We hang a big coil spring in a tube from the robot's elbow to help lift the arm. Your part is the top of that tube and its pivot.

From the pivot axis and the eye's middle: the eye turns on two tapered bearings, 55 x 100 x 22.75 mm, cone backs 24 mm to either side. A 100 mm seal, 10 wide, sits inboard, and a 100 mm cap is pressed in outboard. The shaft's collar begins 38 mm inboard. The steel tube, 219 x 4.5 mm, starts 128 mm below the axis and is centred on the eye. Inside it a 30 mm screw head rises on the centre line to 132 mm from the axis. The arm's ear ends 120 mm inboard of the middle.

The tube pulls with up to 23 kN at every stroke, and its room holds grease and must stay shut for life. 300 a year.

The joint to the tube must carry 23 kN, stay grease-tight and never be opened, so I weld it. That rules out iron. The head is a sand casting in weldable steel, preheated before the seam is laid.

It is an eye on a dome. The eye is 70 mm wide and 130 mm across. The 100 mm bores leave 15 mm of wall, which sees about 11 MPa, and a narrow shoulder between them stops both cups. A 40 mm thick web spreads the pull from the eye into the dome, so the dome isn't bent at one spot.

The dome is about 20 mm thick and hollow to 106 mm from the axis at its centre, which leaves 26 mm over the screw head. Its rim is 232 mm across, 4 mm short of the ear's plane. A 6 mm deep seat of 219.4 mm centres the tube for welding. Seat and bores are machined in soft jaws, and head and tube are painted together.

The part in build123d (millimetres):

```python
"""Balancer head. The origin is on the pivot axis at the eye's middle; X runs down the tube, and Z inboard along the pivot."""

import math
from collections import namedtuple
from functools import cache
from build123d import *

BALANCER_Z = -325
DRAFT = 1.5
STOCK = 4
LEAD_IN = 0.8
Taper = namedtuple("Taper", "bore outside width cone cup")
PIVOT_BEARING = Taper(55, 100, 22.75, 21, 18)
Ring = namedtuple("Ring", "bore outside width")
PIVOT_SEAL = Ring(70, 100, 10)
HUB_OUT = 360
TUBE_D = 219
TUBE_FROM = 128


def corners_of(width, height, centre=(0, 0)):
    return [(centre[0] + sx * width / 2, centre[1] + sy * height / 2) for sx, sy in ((1, -1), (1, 1), (-1, 1), (-1, -1))]


ORIGIN = [(0, 0)]


def outline(circles, z=0.0, grow=0.0):
    """A closed wire that runs anticlockwise round circles (x, y, r) and along their tangents; r < 0 is a hollow."""
    circles = [(x, y, r + grow) for x, y, r in circles]
    normals = [math.atan2(b[1] - a[1], b[0] - a[0]) - math.acos((a[2] - b[2]) / math.dist(a[:2], b[:2])) for a, b in zip(circles, circles[1:] + circles[:1])]
    point = lambda c, angle: (c[0] + c[2] * math.cos(angle), c[1] + c[2] * math.sin(angle), z)
    edges = []
    for k, c in enumerate(circles):
        come, go = normals[k - 1], normals[k]
        sweep = (go - come) % math.tau - math.tau * (c[2] < 0)
        edges.append(Edge.make_three_point_arc(point(c, come), point(c, come + sweep / 2), point(c, go)))
        edges.append(Edge.make_line(point(c, go), point(circles[(k + 1) % len(circles)], go)))
    return Wire(edges)


def box_of(x0, x1, y0, y1, r):
    """The circles of a rectangle with round corners."""
    return [(x1 - r, y0 + r, r), (x1 - r, y1 - r, r), (x0 + r, y1 - r, r), (x0 + r, y0 + r, r)]


def round_ends(solid, radius, levels):
    edges = [e for f in solid.faces().filter_by(Plane.XY) if any(abs(f.center().Z - z) < 0.01 for z in levels) for e in f.edges()]
    return solid.fillet(radius, edges) if radius else solid


def slab(circles, z0, z1, widest=0, edge=0, draft=DRAFT):
    """An outline raised from z0 to z1, with draft away from its widest level and round edges at its narrow ends."""
    widest = min(max(widest, z0), z1)
    levels = [(z, -abs(z - widest) * math.tan(math.radians(draft))) for z in sorted({z0, widest, z1})]
    if len(circles) == 1:
        x, y, r = circles[0]
        half = Face(Wire.make_polygon([(x, y, z0), *((x + r + grow, y, z) for z, grow in levels), (x, y, z1)]))
        solid = Solid.revolve(half, 360, Axis((x, y, 0), (0, 0, 1)))
    else:
        solid = Solid.make_loft([outline(circles, z, grow) for z, grow in levels], ruled=True)
    return round_ends(solid, edge, {z0, z1} - {widest})


def spun(points):
    """A solid turned about Z from its half section (radius, z)."""
    return Solid.revolve(Face(Wire.make_polygon([(r, 0, z) for r, z in points])), 360, Axis.Z)


Cut = namedtuple("Cut", "kind plane points size depth start pitch", defaults=(0, None))


def right(z):
    return Plane.XY.offset(z)


def left(z):
    """The plane Z = z, seen from -Z: its second coordinate is -Y."""
    return Plane((0, 0, z), x_dir=(1, 0, 0), z_dir=(0, 0, -1))


def sides(z):
    return right(z), left(-z)


def end(x, way=1):
    return Plane((x, 0, 0), x_dir=(0, way, 0), z_dir=(way, 0, 0))


def seen(plane, points):
    """Points (X, Y) in the coordinates of a right or left plane."""
    return [(x, y * round(plane.z_dir.Z)) for x, y in points]


def faced(plane, points, size, high=STOCK + 1):
    """A flat seat: a diameter, or (length, width, corner radius)."""
    return Cut("face", plane, points, size, 0, -high)


def bored(plane, points, d, depth, start=0):
    """An H7 seat with a lead-in."""
    return Cut("bore", plane, points, d, depth, start)


def opened(plane, points, d, depth, start=0):
    """A milled round opening that nothing fits."""
    return Cut("open", plane, points, d, depth, start)


def pilot_of(cut):
    """Diameter and full depth of the drill that goes before a tap or reamer."""
    return (round(cut.size - cut.pitch, 2), cut.depth + 3 * cut.pitch) if cut.kind == "tap" else (cut.size - 0.3, cut.depth + 0.5)


def cutter(cut):
    """What one feature takes away, on its own plane."""
    if cut.kind == "face" and isinstance(cut.size, tuple):
        w, h, r = cut.size
        return Solid.extrude(Face(outline(box_of(-w / 2, w / 2, -h / 2, h / 2, r))), (0, 0, -cut.start))
    if cut.kind == "rim" and isinstance(cut.size, tuple):
        w, h, r = cut.size
        flat = box_of(-w / 2, w / 2, -h / 2, h / 2, r)
        return Solid.extrude(Face(outline(flat, 1, cut.depth)), (0, 0, -cut.depth - 2)) - Solid.make_loft([outline(flat, z, -z) for z in (-cut.depth - 2, 2)], ruled=True)
    if cut.kind == "rim":
        return spun([(cut.size / 2 - 1, 1), (cut.size / 2 + cut.depth, -cut.depth), (cut.size / 2 + 2 * cut.depth + 1, 1)])
    if cut.kind == "groove":
        return spun(corners_of(cut.size[1], cut.depth, (cut.size[0] / 2, -cut.depth / 2)))
    r, z0, z1, point = cut.size / 2, -cut.start, -cut.depth, math.tan(math.radians(31))
    mouth = [(0, z0), (r + LEAD_IN, z0), (r, z0 - LEAD_IN)] if cut.kind in ("bore", "ream") else [(0, z0), (r, z0)]
    if cut.kind in ("tap", "ream"):
        d, deep = pilot_of(cut)
        return spun([*mouth, (r, z1), (d / 2, z1), (d / 2, -deep), (0, -deep - point * d / 2)])
    return spun([*mouth, (r, z1), (0, z1 - point * r * (cut.kind in ("drill", "clamp")))])


def machined(cuts):
    """Takes the features out of the part that is being built."""
    for cut in cuts:
        add([cutter(cut).moved(cut.plane.location * Pos(*p)) for p in cut.points], mode=Mode.SUBTRACT, clean=False)


def bearing_seats(at, half, bearing, back, middle=0):
    """Two cups, back to back against a shoulder; their cones end `back` from the middle."""
    depth = half - back + bearing.width
    return [*(bored(p, seen(p, [at]), bearing.outside, depth) for p in (right(middle + half), left(middle - half))),
            opened(right(middle + half), [at], bearing.outside - 12, half, depth), opened(left(middle - half), seen(left(0), [at]), bearing.outside - 12, half + 1, depth)]


HEAD_HALF = HUB_OUT + BALANCER_Z  # the balancer head's eye
HEAD_BACK = HEAD_HALF - PIVOT_SEAL.width - 1
BALANCER_HEAD_CUTS = [*(faced(p, ORIGIN, 136) for p in sides(HEAD_HALF)), *bearing_seats((0, 0), HEAD_HALF, PIVOT_BEARING, HEAD_BACK),
                      faced(end(TUBE_FROM + 6), ORIGIN, 245, 8), bored(end(TUBE_FROM + 6), ORIGIN, TUBE_D + 0.4, 6)]


@cache
def balancer_head_skin():
    with BuildPart() as skin:
        add(slab([(0, 0, 65)], -HEAD_HALF - STOCK, HEAD_HALF + STOCK))
        add(slab([(0, 0, 60), (92, -62, 14), (92, 62, 14)], -20, 20, 0, 6))
        add(spun([(0, 84), (50, 86), (92, 97), (112, 112), (116, 120), (116, TUBE_FROM + 14), (0, TUBE_FROM + 14)]).moved(end(0).location))
        add(slab(box_of(-90, TUBE_FROM + 11, -140, 140, 10), -130, 130), mode=Mode.INTERSECT)  # draft on the rim
    return skin.part


def balancer_head_room():
    return spun([(0, 106), (50, 107), (85, 115), (100, 126), (100, 170), (0, 174)]).moved(end(0).location)


with BuildPart() as part:
    add(balancer_head_skin())
    add(balancer_head_room(), mode=Mode.SUBTRACT)
    machined(BALANCER_HEAD_CUTS)

result = part.part
```
